- Holds a thin signal lead at three places in a measuring drive, so that a moving loop between them doesn't pull on the solder joints.
- Lead: three fine insulated wires, a bundle 1.2 mm across. It flexes with every 19 mm stroke.
- Datum: the axis of the M1.6 screw at each place. The lead runs straight past it, 1.9 mm to one side, on the seat.
- Place 1, on the slide: a flat that reaches 1.6 mm from the axis away from the lead and 2.8 mm toward it.
- Place 2, under the frame's web: the same layout upside down, with an M1.6 nut, 3.2 mm across flats, against the clamp.
- Place 3, in a trough of the pick-up holder: walls 2.2 mm from the axis on one side and 3.8 mm on the lead's side.
- Height available: 3 mm under the nut at place 2 and under the screw head at place 3, but less than 2.8 mm at place 1: at the rear of the stroke the slide runs under a circuit board 4.1 mm above the flat, and the screw head takes 1.3 mm.
- There place 1 also runs under the motor's sleeve, a round of 6 mm radius, centred 7.7 mm from the axis on the lead's side and 6.3 mm above the flat.
- The same piece should serve all three places: 9,000 a year.
- Oily air, room temperature.

The three places share one distance between screw and lead, so one shape fits them all. At 9,000 a year it pays to mould it. Acetal stands oil, and it is softer than a metal clip on the thin insulation.

The clamp is a block 4 × 5.1 mm and 2.3 mm high. It reaches 1.6 mm from the screw on one side and 3.5 mm on the other, which fits between the walls of the trough.

The groove for the lead is 1.2 mm wide and 0.8 mm deep, and the block seats on its face, which limits the squeeze. Three wires that make a 1.2 mm bundle are 0.56 mm each, and with two of them side by side and the third on top they stand only 1.01 mm high in the groove. A groove 1.0 mm deep would squeeze them by just 0.01 mm, and the lead could creep; at 0.8 mm the squeeze is 0.2 mm. Above the groove 1.5 mm of plastic is left to press on the wires.

The screw hole is 1.7 mm, close round an M1.6 screw, which leaves 0.45 mm between hole and groove. The sides have 1° of draft, and the top edges a 0.6 mm chamfer. The chamfer takes the slide's clamp past the motor's sleeve with about 0.25 mm to spare, where a square edge would hit it; the screw head there clears the circuit board by 0.5 mm.

The part in build123d (millimetres):

```python
"""Lead clamp, with its seat on z = 0; the screw's axis stands at x = 0, y = -7.8, and the lead lies from it toward +y."""

from build123d import *

CUT = Mode.SUBTRACT


def about(middle, size):
    return middle - size / 2, middle + size / 2


def mid(span):
    return (span[0] + span[1]) / 2


FRAME_W = 19.8
BLOCK_Y = (0.5 - FRAME_W / 2, -5)
SMALL_CLEAR = 1.8
CLAMP_W = 4
CLAMP_H = 2.3
CLAMP_SCREW_Y = -7.8
LEAD_Y, LEAD_D = -5.9, 1.2


def slab(x, y, z, mode=Mode.ADD):
    """A box between two places on each axis."""
    with Locations((mid(x), mid(y), mid(z))):
        Box(*(abs(b - a) for a, b in (x, y, z)), mode=mode)


def rod(axis, at, d, span, mode=Mode.ADD):
    """A cylinder along an axis; at is its place on the other two, in the order x, y, z."""
    k = "xyz".index(axis)
    with Locations((*at[:k], mid(span), *at[k:])):
        Cylinder(d / 2, abs(span[1] - span[0]), rotation={"x": (0, 90, 0), "y": (90, 0, 0), "z": (0, 0, 0)}[axis], mode=mode)


def pad_shape(x, y, root, tip, r, angle, tip_r=0):
    with BuildPart() as shape:
        with BuildSketch():
            RectangleRounded(x[1] - x[0], y[1] - y[0], r)
        extrude(amount=abs(tip - root))
        if angle:
            draft(shape.faces().sort_by(Axis.Z)[1:-1], Plane.XY, angle)
        if tip_r:
            fillet(shape.edges().group_by(Axis.Z)[-1], tip_r)
    return Location((mid(x), mid(y), root), (0 if tip > root else 180, 0, 0)) * shape.part


def pad(x, y, root, tip, r, draft=1, mode=Mode.ADD, tip_r=0):
    """A rounded pad or pocket along z that narrows from its root."""
    add(pad_shape(x, y, root, tip, r, draft, tip_r), mode=mode)


wide = about(0, CLAMP_W)
with BuildPart() as clamp:
    pad(wide, (BLOCK_Y[0], LEAD_Y + 1.6), 0, CLAMP_H, 0.8)
    chamfer(clamp.edges().group_by(Axis.Z)[-1], 0.6)
    rod("z", (0, CLAMP_SCREW_Y), SMALL_CLEAR - 0.1, (0, CLAMP_H), CUT)
    slab(wide, about(LEAD_Y, LEAD_D), (0, LEAD_D - 0.4), CUT)  # the three wires settle to 1.01 high, and are squeezed by 0.2

result = clamp.part
```
